- Front cover over the live screw terminals of a 690 V module in a dry cabinet.
- A fitter snaps it on by hand and removes it only with a screwdriver. It must not seat when turned end for end.
- Datum: centre of the module's back, z to the front. The housing's rim is at z = 58, with an opening of 42.7 × 156 mm.
- Limits: 45 mm wide, 180 long, front no further than z = 90. Terminal towers reach z = 64.5.
- It is held by five barbs on springy straps, 6.6 wide at the barbs. Their catch faces are at z = 60.7, 6 wide, and reach |x| = 21.25; they stand at y = −68 and 63.6 on both sides, and at y = −3.9 on +x only. The two end barbs on +x are raked: their catch faces rise from z = 60.3 at x = 20 to 61.1 at x = 21.25, so that they let go at a pull.
- Yearly need: 20,000.

Because it encloses live parts, the cover is PA6-GF30 V0, moulded with an even 1.6 mm wall. It is a vault with its crown at z = 80, and has a scoop at each corner.

Under each barb sits a shelf with its top at z = 60.5, which leaves 0.2 mm play, or 0.12 mm at the raked barbs. It starts at x = 20.5, so the barb overlaps it by 0.75 mm. A window lies over each shelf: the mould's pin forms the shelf through it, without a slide. The middle window on +x is wider, and there the screwdriver levers the barb back. The two raked barbs beside it then let go at a pull, and the cover tilts off the two square ones opposite.

Ten small ribs reach 2.5 mm into the housing's opening and locate the cover. One more rib stands at y = 3.9 on the −x side. If the cover is turned end for end, it lands on the single middle strap and the cover stands off.

The part in CadQuery (millimetres):

```python
"""Cover."""

from math import radians, tan
import cadquery as cq

WIDTH, LENGTH, DEPTH, CORNER = 44.7, 160, 80, 2  # 0.3 under the module width, so that neighbours clear
DRAFT = 0.5
LEAN = tan(radians(DRAFT))
SIDES = (-1, 1)
PLAY = 0.2
RIB = 1.2
RIM_WALL = 1
RIM = 58  # depth of the seam with the cover, a creepage path beyond the live clamps
ROOM_X, ROOM_Y = WIDTH / 2 - RIM_WALL, LENGTH / 2 - 2
MARK = 0.2
CATCH_Z = RIM + 2.5
CATCH_W = 6
COVER_WALL, VAULT, COVER_EDGE_R = 1.6, 14.5, 0.5
SCOOP_X, SCOOP_Z, SCOOP_R, SCOOP_L = 23, 82, 18.6, 47.5
EYE_X, EYE, EYE_WIDER, EYE_BORDER, EYE_SILL = 19.8, (3.3, 7.4), 0.6, 0.8, 67
EYES = [(s, y) for s in SIDES for y in (-68, 63.6)] + [(1, -3.9)]
LOCATOR_X, LOCATOR_YS, LOCATOR_H = 13, (-55, 15, 54), 2.5
SHELF_X, KEY_RIB = 20.5, 4.5


def level(z):
    return cq.Workplane("XY", origin=(0, 0, z))


def pairs(x, ys):
    return [(s * x, y) for s in SIDES for y in ys]


def flared(z, width, length, spots):
    """Blocks from z up to the full depth, which widen upwards by the draft."""
    height = DEPTH - z
    grow = 2 * height * LEAN
    block = (
        level(z)
        .rect(width, length)
        .workplane(offset=height)
        .rect(width + grow, length + grow)
        .loft(ruled=True)
    )
    blocks = cq.Workplane("XY")
    for x, y in spots:
        blocks = blocks.union(block.translate((x, y, 0)))
    return blocks


def vault(inset):
    """The cover's outer body, or the body that lies inset inside it."""
    spring = DEPTH - VAULT
    half = WIDTH / 2 - inset
    arch = half - (spring - RIM) * LEAN
    body = (
        cq.Workplane("XZ", origin=(0, LENGTH / 2, 0))
        .moveTo(-half, RIM)
        .lineTo(half, RIM)
        .lineTo(arch, spring)
        .ellipseArc(arch, VAULT - inset, 0, 180)
        .close()
        .extrude(LENGTH)
    )
    outline = (
        cq.Sketch()
        .rect(2 * half + PLAY, LENGTH - 2 * inset)
        .vertices()
        .fillet(CORNER + PLAY - inset)
    )
    body = body.intersect(level(RIM).placeSketch(outline).extrude(DEPTH - RIM, taper=DRAFT))
    scoop = (
        cq.Workplane("YZ")
        .moveTo(-SCOOP_L - inset, 0)
        .lineTo(SCOOP_L + inset, 0)
        .ellipseArc(SCOOP_L + inset, SCOOP_R + inset, 0, 180)
        .close()
        .revolve(360, (0, 0), (1, 0))
    )
    for x, y in pairs(SCOOP_X, (-LENGTH / 2, LENGTH / 2)):
        body = body.cut(scoop.translate((x, y, SCOOP_Z)))
    return body


def eyes():
    """The five windows of the cover; each ends in the shelf that a barb catches."""
    width, length = EYE[0] - PLAY, EYE[1] - PLAY
    body = flared(CATCH_Z, width, length, [(s * EYE_X, y) for s, y in EYES[:-1]])
    wider = flared(CATCH_Z, width + EYE_WIDER, length, [(EYE_X - EYE_WIDER / 2, EYES[-1][1])])
    return body.union(wider)


outside = vault(0)
cover = (
    outside.edges()
    .filter(lambda e: e.geomType() != "LINE" and e.BoundingBox().zmin > RIM + 1)
    .fillet(COVER_EDGE_R)
)
cover = cover.cut(vault(COVER_WALL))

# ribs that stand into the housing
locators = (
    level(RIM)
    .pushPoints(pairs(ROOM_X - 0.6, LOCATOR_YS))
    .rect(1, RIB)
    .extrude(-LOCATOR_H)
    .union(
        level(RIM)
        .pushPoints(pairs(LOCATOR_X, (1 - ROOM_Y, ROOM_Y - 1)))
        .rect(RIB, 1.6)
        .extrude(-LOCATOR_H)
    )
)
ribs = (
    flared(RIM, 2, RIB, pairs(ROOM_X - 0.1, LOCATOR_YS))
    .union(flared(RIM, RIB, 3.2, pairs(LOCATOR_X, (PLAY - ROOM_Y, ROOM_Y - PLAY))))
    # a key that meets the middle strap if the cover is turned end for end
    .union(flared(RIM, KEY_RIB, RIB, [((KEY_RIB - WIDTH) / 2, -EYES[-1][1])]))
    .intersect(vault(COVER_WALL / 2))
    .union(locators)
)
cover = cover.union(ribs)

# a shelf under each window
shelves = (
    level(RIM)
    .pushPoints([(s * (SHELF_X + 0.5), y) for s, y in EYES])
    .rect(1, CATCH_W)
    .extrude(CATCH_Z - RIM)
)
cover = cover.union(shelves).cut(eyes())

# a shallow border round each window
borders = (
    level(EYE_SILL - VAULT / 3)
    .pushPoints([(s * (EYE_X - EYE_BORDER / 2 - PLAY), y) for s, y in EYES])
    .rect(EYE[0] + EYE_BORDER, EYE[1] + 2 * EYE_BORDER)
    .extrude(2 * VAULT)
    .cut(outside.translate((0, 0, -2 * MARK)))
)
cover = cover.cut(borders)
cover = cover.cut(
    cq.Workplane("XY", origin=(WIDTH / 2, EYES[-1][1], EYE_SILL))
    .box(EYE[0], EYE[1] - PLAY, VAULT, centered=(True, True, False))
)

result = cover
```
